A clamp cylinder rocks on a fixed 12 mm steel pin, which passes through two aluminium ears. Each ear needs a bearing.

- Seat: a 15 mm through hole in an ear 11.8 mm wide, chamfered at its outer face.
- The bearing must not stand proud of either face of the ear.
- Pin: 12 mm; running bore 12 H8 once fitted.
- Load: 1,660 N on each ear, across the pin, at the highest air pressure.
- Motion: slow rocking through a small angle at each clamp stroke.
- No greasing in service; welding spatter and dust around it.
- 8,000 a year.

Slow rocking never builds an oil film, and nobody will grease the pivot, so the bush has to hold its own oil. Sintered bronze does that, and 8,000 a year suits a press tool.

The length is 11.2 mm, which leaves 0.6 mm in the ear so that neither end stands proud. The pressure is 1,660/(12 × 11.2) = 12 MPa.

The outside is 15.04 mm, a light press in the 15 mm hole. Pressing it in should close the bore by about 0.035 mm, so the bore is made 12.05 mm and ends near 12.015 mm, inside H8. Only the seat is ground. The bore is cut with a single sharp point, since grinding would smear the pores shut.

Each end has a 0.25 mm chamfer that finishes in a 0.15 mm flat, so the punches have no feather edge. There is no flange.

CAD program (CadQuery, mm):

```python
"""Ear bush."""

import cadquery as cq

EAR_PRESS = 0.04
EAR_CLOSES = 0.035
PIN_D = 12
EAR_BUSH_D, EAR_BUSH_L = 15, 11.2


def about_z(profile):
    """The half section of a round piece along Z, from (diameter, z) corners."""
    return cq.Workplane("XZ").polyline([(d / 2, z) for d, z in profile]).close()


EAR_BUSH_FITS = (EAR_BUSH_D + EAR_PRESS, PIN_D + 0.015 + EAR_CLOSES)


def sintered_sleeve(outer, bore, length, edge=0.25, land=0.15):
    """Each chamfer ends in a flat, so that the punches have no feather edge."""
    step = 2 * (edge + land)
    end = [(bore, edge), (bore + 2 * land, edge), (bore + step, 0), (outer - step, 0), (outer - 2 * land, edge), (outer, edge)]
    return [*end, *[(d, length - z) for d, z in end[::-1]]]


profile = sintered_sleeve(*EAR_BUSH_FITS, EAR_BUSH_L)

result = about_z(profile).revolve(360, (0, 0, 0), (0, 1, 0))
```
